- Carries both windings of the transformer that strikes a fibre splicer's arc. 1,500 a year.
- Datum: centre of the ferrite core; z along the winding axis, circuit board at x = -8.
- Core: centre leg 5 x 5, outer legs from y = ±7, yokes from z = ±5.8 to ±8.3, all 5 deep in x.
- Windings: 10 turns with a centre tap, and 1,500 turns that reach 4.1 kV peak, wound without a break. Each needs 2.5 of height.
- Five knurled pins, 0.8 thick, point toward the board: y = -5, 0, 5 at z = -11 for the primary, y = ±7.5 at z = 11 for the secondary.
- Potting cup: 20.4 (y) by 26.2 (z) inside. Ribs support the bobbin at x = 6.5, and sloping sides keep x + |y| below 12.4.
- Epoxy fills everything under vacuum.

The secondary's 4.1 kV decides the shape. Split into three sections, it puts 4.1 / 3 = 1.4 kV across each. With the primary that makes four slots, at least 1.65 wide, between cheeks about 1 thick. The tube is 7 square, so the slots are 3 deep and hold the 2.5 of winding.

Slots 1.2 wide through the two walls between secondary sections let the wire cross unbroken. The wall beside the primary has no such slot.

A rail at each end carries the pins past the yokes, which leaves 11 - 0.4 - 8.3 = 2.3 between pin and ferrite. Notches in the cheeks pass the winding ends.

The two far corners are bevelled by 1.5. Left square they would reach x + y = 12.9 and foul the cup.

It is moulded in flame-retardant, glass-filled PBT, which insulates and grips the knurled pins. The bore tapers from 5.3 to 5.1, so its core pulls out and the 5 mm leg still enters.

CAD program (CadQuery, mm):

```python
"""Bobbin. For an EE19 core; a rail at each end carries the pins out beyond the ferrite. Notches pass the tails, slots the crossovers."""

from math import radians, tan
import cadquery as cq

SIDES = (1, -1)  # signs of y for the bevels, of z for the rails
SECTION_L, SECTIONS = 1.65, [-4.8 + 2.65 * k for k in range(4)]  # the primary, then three secondary sections
BOBBIN_W, BOBBIN_L, BOBBIN_BORE, BOBBIN_TUBE, BOBBIN_RAIL = 13.0, 11.6, 5.3, (7.0, 7.0, 1.0), (-5.2, -2.7)
TAIL_Y = 3.0
BOBBIN_PIN_D = 0.8
BOBBIN_PIN_Z = 11.0
CHEEK_BEVEL = 1.5
BOBBIN_PINS = [*((y, -BOBBIN_PIN_Z) for y in (-5.0, 0.0, 5.0)), *((y, BOBBIN_PIN_Z) for y in (-7.5, 7.5))]  # primary with its centre tap, secondary


def symmetric(half):
    return [*half, *[(-u, v) for u, v in half if u][::-1]]


half, end, lean = BOBBIN_W / 2, BOBBIN_L / 2, 0.06
faces = [-end - 1, *(z + length for z in SECTIONS for length in (0, SECTION_L)), end + 1]

# Cheeks, thinner towards their edges
p = cq.Workplane("XZ", origin=(0, half, 0))
for z0, z1 in zip(faces[::2], faces[1::2]):
    p = p.polyline([(0, z0), (half, z0 + lean), (half, z1 - lean), (0, z1), (-half, z1 - lean), (-half, z0 + lean)]).close()
p = p.extrude(BOBBIN_W)

plan = (
    cq.Workplane("XY", origin=(0, 0, -end))
    .polyline([(0, -half), (half, lean - half), (half, half - lean), (0, half), (-half, half - lean), (-half, lean - half)])
    .close()
    .extrude(BOBBIN_L)
)
top = end - BOBBIN_W * tan(radians(0.5))
profile = (
    cq.Workplane("XZ", origin=(0, BOBBIN_W, 0))
    .polyline([(-half, -end), (half, -top), (half, top), (-half, end)])
    .close()
    .extrude(2 * BOBBIN_W)
)
p = p.intersect(plan).intersect(profile)

# Tube
tube_x, tube_y, tube_r = BOBBIN_TUBE
tube = cq.Workplane("XY").box(tube_x, tube_y, BOBBIN_L - 1).edges("|Z").fillet(tube_r)
p = p.union(tube)

# Bevelled cheek corners
bevels = cq.Workplane("XY", origin=(0, 0, -end))
for s in SIDES:
    bevels = bevels.polyline([(half, s * (half - CHEEK_BEVEL)), (half, s * half), (half - CHEEK_BEVEL, s * half)]).close()
p = p.cut(bevels.extrude(BOBBIN_L))

# Pin rails
for s, (y, z) in zip(SIDES, (BOBBIN_PINS[4], BOBBIN_PINS[2])):
    rail = (
        cq.Workplane("YZ", origin=(BOBBIN_RAIL[0], 0, 0))
        .polyline(symmetric([(half - 0.1, s * (end - 0.4)), (half - 0.1, s * (end + 1)), (y + 1.5, z - s * 1.5), (y + 1.5, z + s * 1.5)]))
        .close()
        .extrude(BOBBIN_RAIL[1] - BOBBIN_RAIL[0])
        .edges("|X")
        .edges(">Z" if s > 0 else "<Z")
        .fillet(0.5)
    )
    p = p.union(rail)

# Tail notches
notches = cq.Workplane("XY", origin=(0, 0, -end))
for y0, y1 in ((-BOBBIN_W, 0.6 - TAIL_Y), (-1.1, 1.1), (TAIL_Y - 0.6, BOBBIN_W)):
    notches = notches.moveTo((BOBBIN_RAIL[0] - BOBBIN_W) / 2, (y0 + y1) / 2).rect(BOBBIN_RAIL[0] + BOBBIN_W, y1 - y0)
p = p.cut(notches.extrude(BOBBIN_L))

# Crossover slot
slot = (
    cq.Workplane("XY", origin=(tube_x / 2, 0, SECTIONS[1]))
    .box(BOBBIN_W - tube_x / 2, 1.2, SECTIONS[-1] + SECTION_L - SECTIONS[1], centered=(False, True, False))
)
p = p.cut(slot)

# Bore, drafted from the top
bore = (
    cq.Workplane(cq.Plane(origin=(0, 0, end), xDir=(1, 0, 0), normal=(0, 0, -1)))
    .rect(BOBBIN_BORE, BOBBIN_BORE)
    .extrude(BOBBIN_L, taper=0.5)
)
p = p.cut(bore)

# Pin holes
pins = cq.Workplane("YZ", origin=(-half, 0, 0)).pushPoints(BOBBIN_PINS).circle(BOBBIN_PIN_D / 2).extrude(half)
p = p.cut(pins)

result = p
```
